- Punches 26 mm holes for M24 bolts in 12 mm mild steel plate, shear strength 360 N/mm², at 20 strokes a minute or more.
- Datum: the flat end of the stem that drives it down, at the top of the stroke.
- Stem: M36, its end flat over at least 32 mm.
- Coupling nut: holds the punch up against the stem. Its shoulder lies 8 below the datum, bored 26.1 and chamfered 0.5 at the bore's upper edge, with room 34 across above. The nut ends 15 below.
- Stripper: underside 69 below the datum, hole 28. At the top of the stroke the punch must not stand out under it.
- Die: face 93 below, bore 27.5. Stroke 36; the punch must enter by at least 2.
- Load: π × 26 × 12 × 360 = 353 kN down. Allow a tenth of that, 35 kN, for stripping.
- The machine takes one; 200 machines a year.

At the bottom of the stroke the die's face is 93 − 36 = 57 mm from the stem. A 60 mm punch therefore enters by 3 mm, and at the top its edge stays 9 mm inside the stripper.

- **Material:** the narrowest section, 25.6 mm across, bears 353,000 / 515 = 685 N/mm² at every hole, as a blow. S7 is a shock-resisting tool steel; I harden it to 56 HRC.
- **Back taper:** from 26 mm at the edge the punch narrows to 25.6 mm over 25 mm, so the plate grips little more than the edge on the way out. It widens again to 26 mm where the nut guides it.
- **Head:** 32 mm across and 8 thick, to fit the nut. In stripping, its shoulder bears 35,000 / 227 = 154 N/mm². An R0.5 fillet eases the corner beneath.
- **Face:** flat, with a 2 mm centre point.

All of it is round, so it is turned, then hardened and ground.

The model, in build123d:

```python
"""Punch. z = 0 is its flat cutting face and +z points up; the brief's datum, the stem's end, is at z = 60."""

from build123d import *

PUNCH_D = 26
PUNCH_L = 60
PUNCH_HEAD = (32, 8)
PUNCH_FILLET, PUNCH_TAPER = 0.5, [(PUNCH_D / 2, 0), (PUNCH_D / 2 - 0.2, 25), (PUNCH_D / 2, 30)]  # the taper eases stripping


def outline(points):
    """A face through corners (x, y) or (x, y, radius)."""
    corners = [p[:2] for p in points]
    if sum(a[0] * b[1] - a[1] * b[0] for a, b in zip(corners, corners[1:] + corners[:1])) < 0:
        corners.reverse()
    with BuildSketch() as sketch:
        Polygon(*corners, align=None)
        for x, y, radius in (p for p in points if len(p) == 3):
            fillet(sketch.vertices().sort_by_distance((x, y, 0))[0], radius)
    return sketch.sketch


def turned(profile, mode=Mode.ADD, at=Location()):
    """Revolves a profile of (radius, z) or (radius, z, fillet) about z."""
    revolve(outline(profile).moved(at * Plane.XZ.location), Axis.Z.located(at), mode=mode)


body, head, neck = PUNCH_D / 2, PUNCH_HEAD[0] / 2, PUNCH_L - PUNCH_HEAD[1]
with BuildPart() as punch:
    turned([(0, -2), (2, 0), *PUNCH_TAPER, (body, neck, PUNCH_FILLET), (head, neck), (head, PUNCH_L - 1), (head - 1, PUNCH_L), (0, PUNCH_L)])

result = punch.part
```
